An air cylinder pushes and pulls a sliding carriage under a bottle gripper. We need the piece that takes the rod's force down to the carriage, 800 a year.

The carriage offers a flat bar, 31.75 mm wide and 12.7 thick. Datum: on the middle line of its top face, right below the rod. Two clearance holes for M6 come up through it, 12 to either side of the datum along the bar. The rod runs square to the bar, with its axis 56 above the top face. Its flat end, a 13 mm hexagon with an M8 thread inside, stops 6.35 short of the bar's middle line. The screw comes from the other side.

The rod pushes with 314 N and pulls with 264. Rod and rails are never quite in line, and the carriage must not bind. Stay within 90 mm above the bar.

The rod pulls 56 mm above the bar, so this is a small upright lever. A plain block sawn from 38.1 × 12.7 mm flat bar does it, in 6061-T6. It needs two sawn ends and three holes.

The moment at the foot is 314 × 56 = 17.6 N m. With the two M6 threads' holes taken off, the section still has about 1,000 mm³, so the stress is 18 MPa. The threads are 16 mm deep. Prying loads each screw with about 1.4 kN, which is light for M6.

The 12.7 mm thickness, centred on the bar, meets the rod's end exactly. The rod's hole is 10 mm for an M8 screw. That 2 mm of freedom lets the rod find its own line before the screw is tightened. The block is 67 mm high, which leaves 6 mm of metal over the hole.

CAD program (build123d, mm):

```python
"""Drive lug."""

import math
from typing import NamedTuple
from build123d import *

FRONT = (1, 0, 0)
FAR = (0, 1, 0)
UP = (0, 0, 1)
DOWN = (0, 0, -1)
ORIGIN = (0, 0, 0)
BOTH = (-1, 1)
ABOVE = (Align.CENTER, Align.CENTER, Align.MIN)
LEAD_IN = 0.8  # chamfer on seats and spigots
PITCH = {3: 0.5, 4: 0.7, 5: 0.8, 6: 1, 8: 1.25, 10: 1.5, 12: 1.75, 16: 2, 20: 2.5, 24: 3}
CLEARANCE = {3: 3.4, 4: 4.5, 5: 5.5, 6: 6.6, 8: 9, 10: 11, 12: 13.5, 16: 17.5, 24: 26}


class Holes(NamedTuple):
    """Like holes. at: their mouths; kind: through, blind, drilled (blind, with the drill's point), tap, tap through or ream; spot: diameter and height of a counterbore over the mouth."""
    name: str
    up: tuple
    at: list
    d: float
    depth: float
    kind: str = "through"
    spot: tuple = ()
    fine: float = 0

    @property
    def pitch(self):
        return self.fine or PITCH[self.d]

    @property
    def tap_drill(self):
        return round(self.d - self.pitch + 0.01, 1)

    @property
    def drill_depth(self):
        return self.depth + 2 * self.pitch


class Seat(NamedTuple):
    """A bore that stands on its floor at `at`. rough: its diameter as cast; spigot: the diameter of a boss left in it."""
    name: str
    up: tuple
    at: tuple
    d: float
    height: float
    rough: float = 0
    fit: bool = False
    spigot: float = 0


class Chamfer(NamedTuple):
    """A lead-in at the other mouth of a bore."""
    name: str
    up: tuple
    at: tuple
    d: float


class Flat(NamedTuple):
    """A face milled over length x width about `at`, with the face mill's radius in its corners."""
    name: str
    up: tuple
    at: tuple
    length: float
    width: float
    height: float


class Slot(NamedTuple):
    """A slot with round ends; at: the middle of its floor."""
    name: str
    up: tuple
    at: tuple
    length: float
    width: float
    height: float


FACE_MILL_R = 40


def plane(at, up):
    return Plane(at, x_dir=UP if up[0] and up[1] else FAR if up[0] else FRONT, z_dir=up)


def facing(at, up, turn=0):
    return plane(at, up).location * Rot(0, 0, turn)


def polar(r, angle, about=(0, 0)):
    return about[0] + r * math.cos(math.radians(angle)), about[1] + r * math.sin(math.radians(angle))


def mouths(frame, *groups, lift=0):
    """The places of the screws, pins or plugs in these holes."""
    return [frame * facing(at, holes.up) * Pos(0, 0, lift) for holes in groups for at in holes.at]


def tangents(circles):
    """The straight stretches of an outline that runs anticlockwise round circles (x, y, r); a negative r is a hollow."""
    lines = []
    for (x0, y0, r0), (x1, y1, r1) in zip(circles, circles[1:] + circles[:1]):
        normal = math.degrees(math.atan2(y1 - y0, x1 - x0) - math.acos((r0 - r1) / math.hypot(x1 - x0, y1 - y0)))
        lines.append((polar(r0, normal, (x0, y0)), polar(r1, normal, (x1, y1))))
    return lines


def oblong(x0, x1, y0, y1, r):
    return [(x0 + r, y0 + r, r), (x1 - r, y0 + r, r), (x1 - r, y1 - r, r), (x0 + r, y1 - r, r)]


def outline(circles, on=Plane.XY):
    lines = tangents(circles)
    with BuildSketch(on) as sketch:
        with BuildLine():
            for (a, b), (c, _) in zip(lines, lines[1:] + lines[:1]):
                Line(a, b)
                TangentArc(b, c, tangent=Vector(b) - Vector(a))
        make_face()
    return sketch.sketch


def profile(corners, on=Plane.XZ):
    """A polygon of corners (x, y), or (x, y, radius) where they are rounded."""
    with BuildSketch(on) as sketch:
        with BuildLine():
            Polyline(*[c[:2] for c in corners], close=True)
        make_face()
        for x, y, r in (c for c in corners if len(c) == 3):
            fillet(sketch.vertices().sort_by_distance((x, y, 0))[0], r)
    return sketch.sketch


def turned(corners, at=ORIGIN, up=UP):
    """A solid of revolution from corners (r, z)."""
    axis = plane(at, up)
    with BuildPart() as body:
        revolve(profile(corners, Plane(at, x_dir=axis.x_dir, z_dir=-axis.y_dir)), Axis(at, up))
    return body.part


def machine(*cuts):
    """Cuts faces, seats and holes from the part that is being built."""
    for cut in cuts:
        if isinstance(cut, Flat):
            patch = oblong(-cut.length / 2, cut.length / 2, -cut.width / 2, cut.width / 2, FACE_MILL_R)
            extrude(outline(patch, plane(cut.at, cut.up)), cut.height, dir=cut.up, mode=Mode.SUBTRACT)
        elif isinstance(cut, Slot):
            ends = [(s * (cut.length - cut.width) / 2, 0, cut.width / 2) for s in BOTH]
            extrude(outline(ends, plane(cut.at, cut.up)), cut.height, dir=cut.up, mode=Mode.SUBTRACT)
        elif isinstance(cut, Chamfer):
            add(turned([(0, -LEAD_IN), (cut.d / 2, -LEAD_IN), (cut.d / 2 + LEAD_IN, 0), (0, 0)], cut.at, cut.up), mode=Mode.SUBTRACT)
        elif isinstance(cut, Seat):
            r, h = cut.d / 2, cut.height
            mouth = [(r, h - LEAD_IN), (r + LEAD_IN, h)] if cut.fit else [(r, h)]
            add(turned([(cut.spigot / 2, 0), (r, 0), *mouth, (cut.spigot / 2, h)], cut.at, cut.up), mode=Mode.SUBTRACT)
        else:
            r = cut.d / 2
            head = [(0, cut.spot[1]), (cut.spot[0] / 2, cut.spot[1]), (cut.spot[0] / 2, 0)] if cut.spot else [(0, 0)]
            tip = [(cut.tap_drill / 2, -cut.depth), (cut.tap_drill / 2, -cut.drill_depth), (0, -cut.drill_depth)] if cut.kind == "tap" else [(0, -cut.depth - 0.6 * r * (cut.kind == "drilled"))]
            tool = turned([*head, (r, 0), (r, -cut.depth), *tip])
            with Locations(*mouths(Pos(), cut)):
                add(tool, mode=Mode.SUBTRACT)


FRAME_TOP = -60
PROFILE_H = 80
FRAME_MIDDLE = FRAME_TOP - PROFILE_H / 2
FRAME_UNDER = FRAME_TOP - PROFILE_H
GUIDE_H = 16
BAR_T = 12.7
BAR_TOP = FRAME_UNDER - GUIDE_H
DRIVE_LUG = (38.1, BAR_T, FRAME_MIDDLE - BAR_TOP + 11)
DRIVE_LUG_TAPS = Holes("bar thread", DOWN, [(s * 12, 0, 0) for s in BOTH], 6, 16, "tap")
DRIVE_LUG_BOLT = Holes("rod screw hole", FAR, [(0, DRIVE_LUG[1] / 2, FRAME_MIDDLE - BAR_TOP)], CLEARANCE[8] + 1, DRIVE_LUG[1])  # wide, so that the rod finds its own line

with BuildPart() as lug:
    Box(*DRIVE_LUG, align=ABOVE)
    machine(DRIVE_LUG_TAPS, DRIVE_LUG_BOLT)

result = lug.part
```
